- Front shell of a serving robot's head; it holds the touchscreen and surrounds the electronics. Datum: the front face's middle; x across, y up, depth rearward, in mm.
- Screen: glass 177.6 × 274.6 × 1.5, corner radius 36.8, on 0.5 foam tape, flush. Its panel behind is 143 × 229, centred at y = −10.
- Camera at (34, 120), 8.6 wide; sensor and lamp at (−47, 120) and (8, 120), 3.6 wide.
- Metal frame: 16 deep, screws at (±79, −85) and (±79, 92).
- Speaker grilles in both sides, 70 × 36 × 1.5, at y = 45, 34 deep. Window in the underside, 104 × 26 × 1.5, 34 deep.
- A back cover closes it at a depth of 62.
- Radio antennas sit inside.
- Pinhole, 3 wide, at y = −71 and dimple, 5 wide, at y = −54, both 34 deep in the side at +x.
- A 100 N shove rearward at y = 130.
- 2,000 a year, up to 30 °C rooms.

The antennas rule out a metal shell, and the many seats suit a mould: PC-ABS, 2.5 mm thick and 2 mm behind the glass, open at the back and there 184 × 294 mm. The sides taper by 1 degree toward the face, so the core draws out rearward. The seats of both grilles and of the lower window lie across that direction, and each has its own slide.

The glass sinks into a 2 mm seat, which is glass plus tape, with 0.2 mm of play round it. At the face only a 1.2 mm rim of plastic remains outside the seat. The opening for the panel leaves 0.75 mm on each side.

Four tapered bosses reach back to the frame, and screws cut their own thread in them. A shove presses the upper bosses onto the frame. The lower pair is pulled with only 100 × 38 / 177 = 21.5 N, so plastic threads are enough.

The model, in CadQuery:

```python
"""Head housing. The origin is the front face's middle; x points to the robot's left, y up and z forward, so depths are negative z."""

import math
import cadquery as cq


def tan(degrees):
    return math.tan(math.radians(degrees))


SIDES = (1, -1)  # left, right
WALL = 3
DRAFT = 1
PILOT = 2.3  # for 2.9 mm thread-forming screws
WINDOW_T = 1.5
WINDOW_LAND = 2.5
HEAD_W, HEAD_H, HEAD_D, HEAD_R, HEAD_WALL = 184, 281, 62, 40, 2.5
CROWN, CROWN_R = 13, 30  # toward the back, the top rises by so much and its corners tighten
GLASS_T, GLASS_INSET = 1.5, 3.2
TAPE_T = 0.5
SCREEN_Y = -10
LCD_W = 143
LCD_H = 229
LCD_T = 5
FACE_CAMERA, FACE_DOTS = (34, 120), [(-47, 120), (8, 120)]
GRILLE_L = 70
GRILLE_W = 36
GRILLE_Y = 45
GRILLE_Z = -34
PINHOLE, DIMPLE = (-71, -34), (-54, -34)
CHIN_WINDOW_W, CHIN_WINDOW_H, CHIN_WINDOW_Z = 104, 26, -34
FRAME_Z = -16
FRAME_SCREWS = [(s * 79, y) for y in (-85, 92) for s in SIDES]


def rounded_block(w, h, radius, depth, y=0):
    """A block with rounded corners, from the front face backward."""
    return cq.Workplane("XY").center(0, y).rect(w, h).extrude(-depth).edges("|Z").fillet(radius)


def window_seat(w, h, plane, reach=WALL, behind=WALL + 1):
    """A rebate for a window, and the opening behind it."""
    floor = cq.Workplane(plane).workplane(offset=-WINDOW_T)
    rebate = floor.slot2D(w + 2 * 0.2, h + 2 * 0.2).extrude(WINDOW_T + reach)
    opening = floor.slot2D(w - 2 * WINDOW_LAND, h - 2 * WINDOW_LAND).extrude(WINDOW_T - behind, combine=False)
    return rebate.union(opening)


HEAD_LEAN = HEAD_D * tan(DRAFT)
GRILLE_X = HEAD_W / 2 - HEAD_LEAN * (1 + GRILLE_Z / HEAD_D)
GRILLES = [cq.Plane((s * GRILLE_X, GRILLE_Y, GRILLE_Z), (0, s, 0), (s, 0, 0)) for s in SIDES]
CHIN_WINDOW = cq.Plane((0, -HEAD_H / 2 + HEAD_LEAN * (1 + CHIN_WINDOW_Z / HEAD_D), CHIN_WINDOW_Z), (1, 0, 0), (0, -1, 0))


def head_section(depth, inset):
    share = depth / HEAD_D
    inset += (HEAD_D - depth) * tan(DRAFT)
    x = HEAD_W / 2 - inset
    bottom, top = -HEAD_H / 2 + inset, HEAD_H / 2 + CROWN * share - inset
    r = HEAD_R - inset
    crown_r = HEAD_R + (CROWN_R - HEAD_R) * share - inset
    return (
        cq.Workplane("XY", origin=(0, 0, -depth))
        .moveTo(-x + r, bottom)
        .lineTo(x - r, bottom)
        .tangentArcPoint((x, bottom + r), relative=False)
        .lineTo(x, top - crown_r)
        .tangentArcPoint((x - crown_r, top), relative=False)
        .lineTo(-x + crown_r, top)
        .tangentArcPoint((-x, top - crown_r), relative=False)
        .lineTo(-x, bottom + r)
        .tangentArcPoint((-x + r, bottom), relative=False)
        .close()
        .val()
    )


def head_room(wall):
    room = cq.Solid.makeLoft([head_section(HEAD_D + 1, wall), head_section(GLASS_T + wall, wall)], True)
    return cq.Workplane(obj=room).faces(">Z").edges().fillet(HEAD_WALL / 2)


def frame_cones(bottom_radius, top_radius, height):
    cone = cq.Solid.makeCone(bottom_radius, top_radius, height)
    return (
        cq.Workplane("XY", origin=(0, 0, FRAME_Z))
        .pushPoints(FRAME_SCREWS)
        .eachpoint(lambda loc: cone.moved(loc), True)
    )


shell = cq.Solid.makeLoft([head_section(HEAD_D, 0), head_section(0.8, 0), head_section(0, 0.7)], True)
glass_inset = GLASS_INSET - 0.2
housing = (
    cq.Workplane(obj=shell)
    .cut(head_room(HEAD_WALL))
    .cut(rounded_block(HEAD_W - 2 * glass_inset, HEAD_H - 2 * glass_inset, HEAD_R - glass_inset, GLASS_T + TAPE_T))
    # the housing's window for the display's panel
    .cut(rounded_block(LCD_W + 1.5, LCD_H + 1.5, 1, 2 * LCD_T, SCREEN_Y))
    # bosses for the frame
    .union(frame_cones(3, 3.25, -FRAME_Z - GLASS_T - 1))
    .cut(frame_cones(PILOT / 2 + 0.1, PILOT / 2 - 0.02, -FRAME_Z - GLASS_T - HEAD_WALL))
    .cut(cq.Workplane("XY").pushPoints([FACE_CAMERA]).circle(9 / 2).extrude(-2 * LCD_T))
    .cut(cq.Workplane("XY").pushPoints(FACE_DOTS).circle(4 / 2).extrude(-2 * LCD_T))
)
for plane in GRILLES:
    housing = housing.cut(window_seat(GRILLE_L, GRILLE_W, plane))
housing = (
    housing.cut(window_seat(CHIN_WINDOW_W, CHIN_WINDOW_H, CHIN_WINDOW))
    .cut(cq.Workplane("YZ", origin=(HEAD_W / 2, *PINHOLE)).circle(3 / 2).extrude(-2 * HEAD_WALL))
    .cut(cq.Workplane("YZ", origin=(GRILLE_X, *DIMPLE)).circle(5 / 2).extrude(0.6, both=True))
)

result = housing
```
